Twelve of these hold the spray hoses under the arms of each crop-spraying drone, so we need 3,600 a year.

The arm is a smooth round tube, 40 mm outside, which must not be drilled here. The hose is 8 mm outside and runs parallel to it. All stations on the line hold the hose with its axis 36 mm from the arm's axis. The hose carries liquid at 3 bar and must be neither crushed nor free to creep.

Rotor vibration never stops in flight, and the clip is wet with rain and pesticide for whole days, then dries in the sun. Its grip has to survive that. The fitter should need one tool and one fastening for tube and hose together.

At 3,600 a year an injection mould pays. The clip is one piece: a band round the tube and, below it, two jaws for the hose, all 10 mm wide with 2.5 mm walls. A 1 mm slit opens the band and parts the jaws, and a single tapping screw between tube and hose closes it.

The material has to keep its size in the wet. The band's bore is 126 mm round; a plain nylon that grows by 1% would add 1.3 mm, more than the slit can take up. Glass-filled PBT hardly swells.

The hose bore is 8.2 mm, so even a fully closed slit squeezes the hose by only 0.8 mm. The screw sits 25.6 mm from the tube's axis, in the bridge. One side has a 3.2 mm clearance hole, the other a 5.5 mm thick boss with a 2.3 mm pilot.

The mould parts in the clip's middle plane, so the bores open slightly toward both faces. A slide forms the screw hole.

The model, in build123d:

```python
"""Hose clip. A band round the arm, whose axis is z, with jaws for the hose at -y; one screw across the slit shuts both."""

from build123d import *

TUBE_D = 40
HOSE_D = 8
CLIP_W, CLIP_WALL, CLIP_DROP = 10, 2.5, 36
CLIP_SLIT, CLIP_BOSS, CLIP_SCREW_DROP, CLIP_PILOT, CLIP_CLEAR = 1, 5.5, 25.6, 2.3, 3.2


def outline(points):
    """A face through the points, looking up whichever way they run."""
    area = sum(a[0] * b[1] - a[1] * b[0] for a, b in zip(points, points[1:] + points[:1]))
    return Face(Wire.make_polygon(points if area > 0 else points[::-1]))


def turned(profile):
    """The solid of revolution about z through (diameter, z) points."""
    with BuildPart() as part:
        with BuildSketch(Plane.XZ):
            add(outline([(d / 2, z) for d, z in profile]))
        revolve(axis=Axis.Z)
    return part.part


def clip_pin(past):
    """The clip's screw holes, along x; the clearance hole runs on past its mouth."""
    mouth, foot = -CLIP_SLIT / 2 - CLIP_WALL - past, CLIP_SLIT + CLIP_BOSS
    return Pos(0, -CLIP_SCREW_DROP, 0) * Rot(0, 90, 0) * turned([(0, mouth), (CLIP_CLEAR, mouth), (CLIP_CLEAR, 0), (CLIP_PILOT, 0), (CLIP_PILOT, foot), (0, foot)])


with BuildPart() as clip:
    for y, bore in ((0, TUBE_D), (-CLIP_DROP, HOSE_D + 0.2)):
        outside = bore + 2 * CLIP_WALL
        add(Pos(0, y, 0) * turned([(bore, 0), (bore + 0.1, CLIP_W / 2), (outside - 0.2, CLIP_W / 2), (outside, 0), (outside - 0.2, -CLIP_W / 2), (bore + 0.1, -CLIP_W / 2)]))
    with BuildSketch():
        with Locations((-CLIP_SLIT / 2 - CLIP_WALL, -TUBE_D / 2 - 0.5)):
            Rectangle(CLIP_WALL + CLIP_SLIT + CLIP_BOSS, CLIP_DROP - (TUBE_D + HOSE_D) / 2 - 1, align=(Align.MIN, Align.MAX))
    extrude(amount=CLIP_W / 2, both=True, taper=0.5)
    with BuildSketch():
        Rectangle(CLIP_SLIT, 2 * CLIP_DROP, align=(Align.CENTER, Align.MAX))
    extrude(amount=CLIP_W, both=True, taper=-0.5, mode=Mode.SUBTRACT)
    add(clip_pin(1), mode=Mode.SUBTRACT)

result = clip.part
```
